- Fixed ball on an underwater vehicle's side bar; a hand clamp grips it and carries a lamp.
- Ball: 25.4 mm, the diving-arm standard, its centre 21 mm out from the bar's outer face.
- Bar: 5 mm thick, 8.4 mm hole. A 4 mm base plate, 22 x 21 mm with an 8.5 mm hole, lies on its outside.
- Inside the bar, an M8 lock nut 9.2 mm high.
- The clamp tilts 35° along its jaws and 6° across them, and turns all round.
- Load: 0.6 kg centred 111 mm beyond the ball, with 3 g shocks in handling, so 18 N.
- Sea water.
- 80 a year.

The clamp must swing past the neck, yet the lamp bends it. An 11 mm neck sees 18 N x 125 mm = 2.3 N·m, only 17 MPa. A 14 mm foot spreads the load on the base plate.

The M8 shank is 20 mm long: 9 mm of plate and bar, 9.2 mm of nut, and 1.8 mm to spare. A 2 mm relief under the foot lets the thread finish and the foot seat flat. There the core is 6.25 mm, and even if the foot took no bending it would see about 97 MPa, against a yield of about 240 for 6061-T6.

The ball's crown is cut flat 12 mm from its centre and has a 6 mm hexagon socket, so a key holds the stud while the nut is tightened. It is turned from bar in two set-ups, broached and hard-anodised.

The model, in CadQuery:

```python
"""Ball stud."""

import math
import cadquery as cq

CAGE_X = 142
HOOP_T = 4
BAR_X = CAGE_X - HOOP_T
BALL_D = 25.4
BALL_X = 159
STUD_BASE_T = 4
STUD_NECK = 11
BALL_FLAT = 12
BALL_FOOT_D, BALL_FOOT_T, BALL_THREAD, BALL_KEY = 14, 2.5, 8, 6
PITCH = {2.5: 0.45, 3: 0.5, 4: 0.7, 5: 0.8, 6: 1, 8: 1.25, 10: 1}

STUD_SEAT = BAR_X + STUD_BASE_T - BALL_X
STUD = (STUD_NECK, STUD_SEAT, 20)
RELIEF_W = 2
BALL_BACK = -math.sqrt(BALL_D ** 2 - BALL_FOOT_D ** 2) / 2


def ball_end(neck, seat, length):
    """A 25.4 mm diving-arm ball about the origin, on a foot and an M8 shank along -z; a key holds it by its crown."""
    r, d, foot = BALL_D / 2, BALL_THREAD, BALL_FOOT_D / 2
    core, crown = d / 2 - 0.7 * PITCH[d], (math.sqrt(r * r - BALL_FLAT ** 2), BALL_FLAT)
    return (
        cq.Workplane("XZ")
        .polyline([
            crown, (0, BALL_FLAT), (0, seat - length),
            (d / 2 - 0.9, seat - length), (d / 2, seat - length + 0.9),
            (d / 2, seat - RELIEF_W), (core, seat - RELIEF_W), (core, seat),
            (foot, seat), (foot, seat + BALL_FOOT_T), (neck / 2, seat + BALL_FOOT_T),
            (neck / 2, BALL_BACK), (foot, BALL_BACK),
        ])
        .threePointArc((r, 0), crown)
        .close()
        .revolve(360, (0, 0), (0, 1))
        .faces(">Z").workplane(origin=(0, 0, BALL_FLAT))
        .polygon(6, (BALL_KEY + 0.1) / math.cos(math.pi / 6))
        .cutBlind(-BALL_KEY)
        .faces(">Z").workplane(origin=(0, 0, BALL_FLAT))
        .hole(BALL_KEY, BALL_KEY + 2)
    )


result = ball_end(*STUD)
```
